The lift belt of a column robot runs round an idler at the column's foot. This part carries the idler and is drawn down to tension the belt.

All distances are from the column's centre, along the part:
- Two 6002 bearings, bore 15 mm, centred at 11.5 mm to each side. The part doesn't turn.
- Loose spacer tubes with a 15.2 mm bore, one between the bearings and one from 16 to 67.5 mm on each side, keep the bearings in place.
- Upright slots 15.3 mm wide in the socket's walls, 69 to 75 mm out.
- Outside them, an eye with a 15.2 mm bore sits on each end, from 75 to 103 mm.
- An upright M6 screw passes through each eye and through this part, 92 mm out, and pulls both down.
- The belt pulls up with 1.8 kN at most.
- The part is pushed in from one side, through walls and bearings. 30 a year.

Since the axle is pushed in from one side, it has a single diameter and no shoulders. It is ground to 14.98 mm, so that it slides through the bearings.

The two screws hold it 92 mm from the centre, and each bearing loads it with 900 N. The bending moment is 900 x 80.5 mm = 72 N m, or about 220 MPa in the middle. Mild steel would be close to its yield there, so I take C45.

A 6.6 mm cross hole at each end lets the M6 screw through. It takes a little over half the section, but the screw is the support, so hardly any bending is left at that place.

The length is 202 mm, which keeps each end 2 mm inside its eye. The piece is bright bar, faced, chamfered by 1 mm, ground, cross-drilled and blackened.

The model, in build123d:

```python
"""Idler axle, drawn along z from the column's centre; x is up in the robot."""

from build123d import *

UP = (0, 0, 1)
FRONT = (1, 0, 0)
SUNK = (Align.CENTER, Align.CENTER, Align.MAX)
CLEAR = {3: 3.4, 4: 4.5, 5: 5.5, 6: 6.6, 8: 9, 10: 11}
SLIP = 0.02  # off a shaft that slides into its seat
TENSION_X = 92
LIFT_SHAFT_D = 15


def at(origin, axis=UP, x_dir=None):
    """A place whose own z points along axis."""
    return Location(Plane(origin, x_dir=x_dir, z_dir=axis))


def drill(points, out, d, depth):
    """Holes from points on the face that looks toward out."""
    with Locations(*[at(p, out) for p in points]):
        Cylinder(d / 2, depth, align=SUNK, mode=Mode.SUBTRACT)


def outline(corners, plane=Plane.XY):
    """A face through corners (u, v); a third number chamfers that corner."""
    points = []
    for before, corner, after in zip(corners[-1:] + corners[:-1], corners, corners[1:] + corners[:1]):
        here = Vector(*corner[:2])
        points += [here + (Vector(*p[:2]) - here).normalized() * corner[2] for p in (before, after)] if len(corner) > 2 else [here]
    return plane * Face(Wire.make_polygon(points))


def turned(*corners, mode=Mode.ADD):
    """A body of revolution about z through corners (radius, z)."""
    revolve(outline(list(corners), Plane.XZ), Axis.Z, mode=mode)


r, half = (LIFT_SHAFT_D - SLIP) / 2, 101
with BuildPart() as axle:
    turned((0, -half), (r, -half, 1), (r, half, 1), (0, half))
    drill([(r, 0, s * TENSION_X) for s in (1, -1)], FRONT, CLEAR[6], 2 * r)

result = axle.part
```
